Design the middle body of a 200 W servo motor; 30,000 a year. Datum: axis and front face; the rear face is at 49.5 mm.

- Stator core: 54.05 diameter, from 8.6 to 36.1. It reacts 1.9 N m and sheds 48 W. Behind it the winding's end caps reach radius 24.4 at their corners, but are flat across each tooth, 23.6 from the axis; one tooth stands at 120 degrees.
- End pieces: spigots 53.95 x 2.5. At each end a 2 mm dowel at (15.3, 25.8) sits 4.5 deep in your piece.
- M3 tie screws pass at (±25.5, ±15).
- A 2 x 4 pin along x, starting at x = 25.75 and 11 back, clocks the core. It is pressed in from outside, and the rating label covers its hole.
- At 43.5, toward -x: a holder, 22.3 along y x 7.6, corners R3.7, seats 29 from the axis on two M2 screws 16.2 apart. Its rubber neck is 11.7 x 3.9.
- At 43.5, radius 27, 122 degrees: M3 earth screw, entering from the rear, terminal 5.6 across.

Outside, clear 8.5 mm screw heads on a 70 mm circle at the corners. Dust and water jets (IP55), air at 40 °C.

The frame must grip the core, carry its heat and join both ends. I die-cast it in A380 and bore it from both ends. The 54 mm seat gives 0.05 mm of interference; heated by 140 K it opens about 0.17 mm, so the core drops in against a shoulder at 36.1. Behind that the bore is 50 mm, clear of the winding. Only the earth screw's lug stands further in, to radius 23.8; it faces the flat of the tooth at 120 degrees and clears it by 0.2 mm. Two cores meet at the shoulder, each with its own draft.

The tie screws run in cored ways open to the bore, which saves long drilling. Scooped corners clear the mounting screws.

The rear register is 3 mm deep for the 2.5 mm spigot. Deeper would eat the wall behind the lead slot, which is 1.15 mm. The slot, 11.5 x 3.7, squeezes the rubber neck by 0.1 a side. The holder's seat is milled 0.1 larger a side than the holder, and its M2 holes are blind, so no water passes. Pin and dowel holes are reamed to 1.98 for a press fit.

The model, in CadQuery:

```python
"""Frame. Origin: the middle of its front face, with z toward the rear.

Names that end in _AT, and the outlet's "at", count from the motor's mounting face, 9 mm in front of that origin.
"""

import math
import cadquery as cq

FLANGE = 60
TIE_X = 25.5
TIE_Y = 15
FRAME_AT = 9
HOUSING_AT = 58.5
FRAME_FRONT = (30, 17.4, 30, 19.5)
FRAME_REAR = (28.7, 17.2, 29.3, 18.8)
CROWN = 0.6  # rise of the top and bottom faces
SCOOP_RUN, SCOOP_R = 3.8, 4  # corner scoops, which clear the mounting screws
EDGE_R = 1.5
STOCK = 0.5  # on faces that are machined
BORE_STOCK = 0.25  # at the mouth of a cored bore
LEAD_IN = 0.4
MOULDED_PLAY = 0.1  # a side, where a small moulding is located
REGISTER_D = 54  # stator seat and both spigots
REGISTER_DEPTH = 3
CHANNEL_R = 1.9  # cored ways for the tie screws
DOWEL_D, DOWEL_L, DOWEL_OUT = 2, 8, 3.5  # ISO 2338
DOWEL_SEAT_D = DOWEL_D - 0.02
DOWEL_X, DOWEL_Y = 15.3, 25.8  # one at each end of the frame clocks bracket and housing
DOWEL_SEAT_L = DOWEL_L - DOWEL_OUT + 1
SHEET_T, SHEETS = 0.5, 55
CORE_L = SHEETS * SHEET_T
CORE_AT = 17.6
CORE_END_AT = CORE_AT + CORE_L
STATOR_PIN_L, STATOR_PIN_X, STATOR_PIN_AT = 4, 25.75, 20  # under the label; it clocks the stator by a groove in a tooth's back
FRAME_L = HOUSING_AT - FRAME_AT
FRAME_NECK_D = 50  # behind the core's shoulder
EARTH_R, EARTH_ANGLE, EARTH_AT = 27, 122, 52.5
EARTH_LUG_R, EARTH_POCKET_R, EARTH_THREAD_L = 3, 3.3, 4.2
POWER_OUTLET = dict(at=52.5, seat=29, holder=(22.3, 7.6, 13), corner=3.7, screws=16.2, sunk=3.4, mouth=(10.5, 5), bush=(12, 5.4), lead=2, leads=4, pitch=2.6, neck=3.8)
NECK_WALL = 0.85
HOLDER_THREAD = (2, 0.4, 3, 0.7)  # M2: size, pitch, length, and the drill's lead; blind, so that no water passes


def slope(degrees):
    return math.tan(math.radians(degrees))


def polar(radius, angle):
    return radius * math.cos(math.radians(angle)), radius * math.sin(math.radians(angle))


def corners(x, y):
    return [(x, y), (-x, y), (-x, -y), (x, -y)]


def between(front, rear, share):
    return tuple(a + (b - a) * share for a, b in zip(front, rear))


def turned(*points):
    """A profile of (radius, z) points, revolved about z."""
    return cq.Workplane("XZ").polyline(points).close().revolve(360, (0, 0, 0), (0, 1, 0))


def body_section(size, z):
    """The motor's outline: crowned top and bottom, square shoulders, scooped corners."""
    crown, top, side, shoulder = size
    scoop = top + SCOOP_RUN
    outline = (
        cq.Workplane("XY", origin=(0, 0, z))
        .moveTo(top, crown - CROWN)
        .threePointArc((0, crown), (-top, crown - CROWN))
        .lineTo(-scoop, shoulder)
        .lineTo(-side, shoulder)
        .lineTo(-side, -shoulder)
        .lineTo(-scoop, -shoulder)
        .lineTo(-top, CROWN - crown)
        .threePointArc((0, -crown), (top, CROWN - crown))
        .lineTo(scoop, -shoulder)
        .lineTo(side, -shoulder)
        .lineTo(side, shoulder)
        .lineTo(scoop, shoulder)
        .close()
        .val()
    )
    face = cq.Face.makeFromWires(outline)
    face = face.fillet2D(EDGE_R, [v for v in face.Vertices() if abs(abs(v.X) - scoop) > 1e-4])
    face = face.fillet2D(SCOOP_R, [v for v in face.Vertices() if abs(abs(v.X) - scoop) < 1e-4])
    return face.outerWire()


def channel(x, y, z, radius, far, far_radius):
    """The way of a tie screw, open toward the bore, from z to its wider end at far."""
    run, angle = 0.2 * math.hypot(x, y), math.degrees(math.atan2(y, x))
    return (
        cq.Workplane("XY", origin=(0.9 * x, 0.9 * y, z))
        .slot2D(run + 2 * radius, 2 * radius, angle)
        .workplane(offset=far - z)
        .slot2D(run + 2 * far_radius, 2 * far_radius, angle)
        .loft(ruled=True)
    )


def outlet_plane(outlet, origin_at):
    """The seat of a lead holder on a piece whose origin lies at origin_at: x along the holder, z outward."""
    return cq.Plane(origin=(-outlet["seat"], 0, outlet["at"] - origin_at), xDir=(0, 1, 0), normal=(-1, 0, 0))


def neck_way(outlet):
    """Length and width of the slot that a bush's neck lines."""
    width = outlet["lead"] + 2 * NECK_WALL
    return width + (outlet["leads"] - 1) * outlet["pitch"], width


def screw_places(outlet):
    return [(-outlet["screws"] / 2, 0), (outlet["screws"] / 2, 0)]


def seat_size(outlet):
    """Length, width and corner radius of the milled seat that locates a lead holder."""
    length, width, _ = outlet["holder"]
    return length + 2 * MOULDED_PLAY, width + 2 * MOULDED_PLAY, outlet["corner"] + MOULDED_PLAY


def core_length(pitch, length, lead=None):
    """How deep a blind thread's core hole is, without its point."""
    return length + (lead or 3 * pitch)


def tapped_hole(d, pitch, length, lead=None):
    """A blind tapped hole that enters at z = 0 and runs toward -z: countersink, thread, core hole, drill point."""
    core, depth = (d - pitch) / 2, core_length(pitch, length, lead)
    return turned((0, 0), (d / 2 + 0.2, 0), (d / 2, -0.2), (d / 2, -length), (core, -length), (core, -depth), (0, -depth - core * slope(20)))


def pin_hole(d, depth, mouth=0.3):
    """A blind, countersunk hole that enters at z = 0 and runs toward -z."""
    return turned((0, 0), (d / 2 + mouth, 0), (d / 2, -mouth), (d / 2, -depth), (0, -depth - d / 2 * slope(20)))


def frame_casting():
    """Origin: the middle of the front face."""
    shoulder, end, past = CORE_END_AT - FRAME_AT - STOCK, FRAME_L + STOCK, STOCK / FRAME_L
    mouth, neck = REGISTER_D / 2 - BORE_STOCK, FRAME_NECK_D / 2
    ledge = EARTH_AT - FRAME_AT
    body = cq.Solid.makeLoft(
        [body_section(between(FRAME_FRONT, FRAME_REAR, -past), -STOCK), body_section(between(FRAME_FRONT, FRAME_REAR, 1 + past), end)],
        True,
    )
    # two cores meet at the stator's shoulder
    casting = cq.Workplane(obj=body).cut(
        turned((0, -STOCK), (mouth, -STOCK), (mouth - 0.65, shoulder), (neck, shoulder), (neck + 0.45, end), (0, end))
    )
    for wide, far in ((0.65, -STOCK), (0.35, end)):
        for x, y in corners(TIE_X, TIE_Y):
            casting = casting.cut(channel(x, y, shoulder, CHANNEL_R, far, CHANNEL_R + wide))
    # lug and pocket of the earth screw
    x, y = polar(EARTH_R, EARTH_ANGLE)
    lug = cq.Solid.makeCone(EARTH_LUG_R + 0.2, EARTH_LUG_R, ledge - shoulder, cq.Vector(x, y, shoulder))
    pocket = cq.Solid.makeCone(EARTH_POCKET_R, EARTH_POCKET_R + 0.25, end - ledge, cq.Vector(x, y, ledge))
    return casting.union(cq.Workplane(obj=lug)).cut(cq.Workplane(obj=pocket))


bore, shoulder, register = REGISTER_D / 2, CORE_END_AT - FRAME_AT, FRAME_L - REGISTER_DEPTH
seat = outlet_plane(POWER_OUTLET, FRAME_AT)
frame = frame_casting()

# front face and stator seat; rear face and register
frame = frame.cut(
    turned((FLANGE, 0), (bore + LEAD_IN, 0), (bore, LEAD_IN), (bore, shoulder), (0, shoulder), (0, -1), (FLANGE, -1))
)
frame = frame.cut(
    turned((FLANGE, FRAME_L), (bore + LEAD_IN, FRAME_L), (bore, FRAME_L - LEAD_IN), (bore, register), (0, register),
           (0, FRAME_L + 1), (FLANGE, FRAME_L + 1))
)

# M3 earth screw
frame = frame.cut(
    tapped_hole(3, 0.5, EARTH_THREAD_L).translate((*polar(EARTH_R, EARTH_ANGLE), EARTH_AT - FRAME_AT))
)

# reamed holes of the two dowels and of the stator's pin
dowel_hole = pin_hole(DOWEL_SEAT_D, DOWEL_SEAT_L)
frame = frame.cut(dowel_hole.rotate((0, 0, 0), (1, 0, 0), 180).translate((DOWEL_X, DOWEL_Y, 0)))
frame = frame.cut(dowel_hole.translate((DOWEL_X, DOWEL_Y, FRAME_L)))
frame = frame.cut(
    cq.Workplane("YZ", origin=(STATOR_PIN_X, 0, STATOR_PIN_AT - FRAME_AT))
    .circle(DOWEL_SEAT_D / 2)
    .extrude(STATOR_PIN_L + 1)
)

# seat, lead slot and M2 holes of the power lead holder
seat_length, seat_width, seat_corner = seat_size(POWER_OUTLET)
frame = frame.cut(
    cq.Workplane(seat).rect(seat_length, seat_width).extrude(2).edges("|X").fillet(seat_corner)
)
frame = frame.cut(cq.Workplane(seat).slot2D(*neck_way(POWER_OUTLET)).extrude(-6))
holder_hole = tapped_hole(*HOLDER_THREAD).val()
for x, y in screw_places(POWER_OUTLET):
    place = seat.location * cq.Location(cq.Vector(x, y, 0))
    frame = frame.cut(cq.Workplane(obj=holder_hole.moved(place)))

result = frame
```
